A light quadcopter stands on four legs that keep the camera under its belly off the floor. Design one leg for all corners.

Radii are from the aircraft's centre line, heights from the floor.

- The belly is flat at 64 mm.
- A rim 0.9 mm high on the belly surrounds the leg's seat: a parabola with its apex at radius 54.4, closed by a straight side at 40.1, where it is 14.2 mm wide.
- At radius 50.5 the belly has a socket 7.2 mm deep. At its top it measures 5.5 mm radially by 2.3 mm across, and it widens downward by 1 degree a side.
- At radius 45 there is a pilot hole for a 1.4 x 6 mm screw, driven from below.
- The feet must stand on a square of at least 115 mm.
- Load: 10 N on one foot, upward or sideways.
- The owner changes a leg with a screwdriver.
- Mass matters. 200,000 a year.

The foot is centred at radius 91 mm, which puts the four on a square of 129 mm. Its outer edge lies 48.8 mm outside the socket's middle, so 10 N upward bends the joint with 488 N mm. Sideways at the floor it is 10 x 64 = 640 N mm.

One small screw shouldn't take that moment. A tenon of 5.4 x 2.2 mm, 7 mm tall, fills the socket, and a flange fills the rim and bears on the belly. Under an upward push the tenon relieves the screw, which still has to hold the flange against the belly. Sideways the tenon is thin, so there the screw has to hold more.

The leg is moulded in PP, which bends before it breaks. Its section is a parabolic channel with a wall of about 1 mm (1.3 mm at the back if measured level), open toward the body: deep at the root, where the moment is largest, and slender below. The hollow runs out above the ankle, which is solid, and the foot flares to 16.6 mm wide.

If the tenon carried the 488 N mm alone it would see 38 MPa, above PP's yield stress. Sideways is worse: the 640 N mm would put 114 MPa on its thin side, about three times the yield stress. The flange and the screw share the load, and sideways they must take most of it: without the tenon the screw would be pulled with 640 / 5.6 = 114 N, 5.6 mm being half the flange's width there. This joint must be tested both ways.

The model, in build123d:

```python
"""Leg."""

import functools
from math import radians, sqrt, tan
from build123d import *

GAP = 0.1  # between the room for the screw's head and the web beside it
BELLY = 64
CLEAR_D = 1.6
WELL_D = 3.2
LEAD_IN = 0.3
LEG_SPREAD = 3.5
LEG_WALL = 1.3
LEG_FLANGE = 1.1
LEG_SCREW = 45
LEG_ROWS = [(BELLY - LEG_FLANGE, 54.5, 40), (56.5, 59.4, 43), (50.5, 64.5, 49.5), (45, 69, 59), (37, 74.8, 67.8), (27, 81, 75.2), (16, 86.8, 81.6), (3, 92.7, 87.4)]
LEG_BOSS_D, LEG_SEAT, LEG_WEB_Z, LEG_SILL = 4, 62.4, 59.5, 61
TENON_AT = 50.5
TENON_L = 5.4
TENON_W = 2.2
TENON_TOP = 71
FOOT_BACK, FOOT_AT, FOOT_R, FOOT_LAND, FOOT_H, ANKLE_R = 87.4, 91, 8.3, 0.9, 5, 3.4


def prism(sketch, root, end, draft=0.0):
    """A sketch raised or sunk from the height root to end; it narrows by the draft on its way."""
    faces = [face if face.normal_at().Z > 0 else -face for face in sketch.faces()]
    with BuildPart() as raised:
        for face in faces:
            extrude(face, abs(end - root), taper=draft)
    return (raised.part if end > root else raised.part.mirror(Plane.XY)).moved(Pos(0, 0, root))


def post(d, root, end, draft=0.0):
    """A round boss or core pin on the z axis, d across at its end and wider at its root."""
    height, plane = abs(end - root), Plane((0, 0, root), x_dir=(1, 0, 0), z_dir=(0, 0, 1 if end > root else -1))
    if not draft:
        return Solid.make_cylinder(d / 2, height, plane)
    return Solid.make_cone(d / 2 + height * tan(radians(draft)), d / 2, height, plane)


def rib(width, length, root, end, draft=0.6):
    """A rib on the z axis, width by length at its end and wider at its root."""
    more = 2 * abs(end - root) * tan(radians(draft))
    with BuildSketch() as foot:
        Rectangle(width + more, length + more)
    return prism(foot.sketch, root, end, draft)


def turned(points, plane=Plane.XZ, axis=Axis.Z):
    """A solid of revolution from its half section."""
    with BuildPart() as solid:
        with BuildSketch(plane):
            with BuildLine():
                Polyline(*points, close=True)
            make_face()
        revolve(axis=axis)
    return solid.part


def parabola(back, spread, depth):
    """The section of a leg: its apex at back, open toward the body."""
    half = sqrt(spread * depth)
    with BuildSketch() as section:
        with BuildLine():
            Bezier((back - depth, -half), (back + depth, 0), (back - depth, half))
            Line((back - depth, half), (back - depth, -half))
        make_face()
    return section.sketch


def leg_front():
    """All that lies on the body's side of a leg's two edges."""
    with BuildPart() as part:
        with BuildSketch(Plane.XZ):
            with BuildLine():
                edge = Spline(*[(front, z) for z, _, front in LEG_ROWS[1:]], tangents=((0.6, -1), (0.3, -1)))
                Polyline(edge @ 1, (FOOT_BACK, -20), (0, -20), (0, LEG_ROWS[0][0]), (LEG_ROWS[0][2], LEG_ROWS[0][0]), edge @ 0)
            make_face()
        extrude(amount=30, both=True)
    return part.part


def leg_channel(inset):
    """The leg's back, or the hollow in it, which runs out above the ankle."""
    with BuildPart() as part:
        for z, back, _ in LEG_ROWS:
            solid_ankle = inset * 4 * max(0, 1 - z / 27) ** 2
            loft_section = parabola(back - inset - solid_ankle, LEG_SPREAD - inset * 0.55, 18)
            add(loft_section.moved(Pos(0, 0, z)))
        loft()
    return part.part


def leg_flange(more=0.0):
    (_, back, front), *_ = LEG_ROWS
    return parabola(back - 0.2 + more, LEG_SPREAD - 0.1 + 1.05 * more, back - 0.4 - front + 2 * more)


@functools.cache
def make_leg():
    """A channel that curves out from a ribbed flange under the belly to a flared foot; its tenon takes part of the moment of a landing off the screw."""
    (_, back, front), *_ = LEG_ROWS
    with BuildPart() as hollow:
        add(leg_channel(LEG_WALL))
        with Locations((LEG_SCREW, 0)):
            add(post(LEG_BOSS_D, BELLY, LEG_SEAT, 3), mode=Mode.SUBTRACT)
        with Locations((back, 0)):
            add(rib(2 * (back - LEG_SCREW - WELL_D / 2 - GAP), LEG_FLANGE, BELLY, LEG_WEB_Z), mode=Mode.SUBTRACT)
        with Locations((front, 0)):
            add(rib(2 * LEG_WALL + 1, 2 * LEG_SCREW, BELLY, LEG_SILL, 2), mode=Mode.SUBTRACT)
    with BuildPart() as part:
        add(leg_channel(0))
        add(hollow.part, mode=Mode.SUBTRACT)
        add(prism(leg_flange(), BELLY, BELLY - LEG_FLANGE))
        with Locations((TENON_AT, 0)):
            add(rib(TENON_L, TENON_W, BELLY, TENON_TOP, 1))
        chamfer(part.edges().group_by(Axis.Z)[-1], LEAD_IN)
        with Locations((FOOT_AT, 0)):
            add(turned([(0, 0), (FOOT_R, 0), (FOOT_R - 0.1, FOOT_LAND), (ANKLE_R + 1, FOOT_H - 1.4), (ANKLE_R - 2, FOOT_H), (0, FOOT_H)]))
        add(leg_front(), mode=Mode.SUBTRACT)
        with Locations((LEG_SCREW, 0)):
            add(post(CLEAR_D, BELLY, BELLY - 2 * LEG_FLANGE), mode=Mode.SUBTRACT)
    return part.part


result = make_leg()
```
